- A carrying handle for a bottle jack of about 8 kg, used when the jack is taken out of its press.
- The jack's body is a cylinder 95 mm in diameter. Two 5 mm studs stand out from it on opposite sides, on one axis. Each has 3.5 mm of free shank under a 9 mm head.
- The studs are put through the handle first and then fixed to the body.
- Above the studs' axis the jack rises 59 mm, no wider there than the body.
- The handle must swing over the top with room for fingers, and drop out of the way against the body when not in use.
- Lifted by one hand, with some jerks; oily and often knocked.
- 3,000 a year.

Strip bent to a U is the cheapest thing that swings over a cylinder. It is S235, 14 mm wide and 2 mm thick, laser cut with its eyes, bent and painted.

Inside, the U is 97 mm wide, 1 mm clear of the body on each side. The 2 mm legs fit in the 3.5 mm under the stud heads, and 5.5 mm eyes turn freely on the 5 mm studs. Since the studs go in before they are fixed, the eyes can be closed holes.

From the eyes to the inside of the cross piece is 85 mm. Swung up, that leaves 26 mm above the jack for fingers. With 80 N spread over the hand, the cross piece bears 80 × 97 / 8 / 9.3 = 104 MPa, which leaves a factor of two for jerks.

The corners are bent to 12 mm, and the legs' ends are rounded so as not to catch.

The part in FreeCAD (millimetres):

```python
"""Bail."""

import FreeCAD as App
import Part
from FreeCAD import Vector

M5_HOLE = 5.5
BAIL_T, BAIL_W, BAIL_GAP, BAIL_L, BAIL_R = 2, 14, 97, 85, 12


def edges_along(shape, direction, z):
    """Straight edges at height z that run along direction."""
    return [
        e
        for e in shape.Edges
        if all(abs(v.Z - z) < 1e-5 for v in e.Vertexes)
        and abs(e.tangentAt(e.FirstParameter).dot(direction)) > 0.999
    ]


def bent_u(gap, legs, t, radius, width):
    """Strip bent to a U; its inner floor lies on z = 0."""
    y_axis = Vector(0, 1, 0)
    outer = Part.makeBox(
        gap + 2 * t, width, legs + t, Vector(-gap / 2 - t, -width / 2, -t)
    )
    outer = outer.makeFillet(radius + t, edges_along(outer, y_axis, -t))
    inner = Part.makeBox(gap, width, legs, Vector(-gap / 2, -width / 2, 0))
    inner = inner.makeFillet(radius, edges_along(inner, y_axis, 0))
    return outer.cut(inner)


hole = Part.makeCylinder(
    M5_HOLE / 2, 2 * BAIL_GAP, Vector(-BAIL_GAP, 0, 0), Vector(1, 0, 0)
)

bail = bent_u(BAIL_GAP, BAIL_L + BAIL_W / 2, BAIL_T, BAIL_R, BAIL_W)
bail = bail.translated(Vector(0, 0, -BAIL_L))
bail = bail.makeFillet(
    BAIL_W / 2 - 0.5, edges_along(bail, Vector(1, 0, 0), BAIL_W / 2)
)

result = bail.cut(hole)
Part.show(result)
```
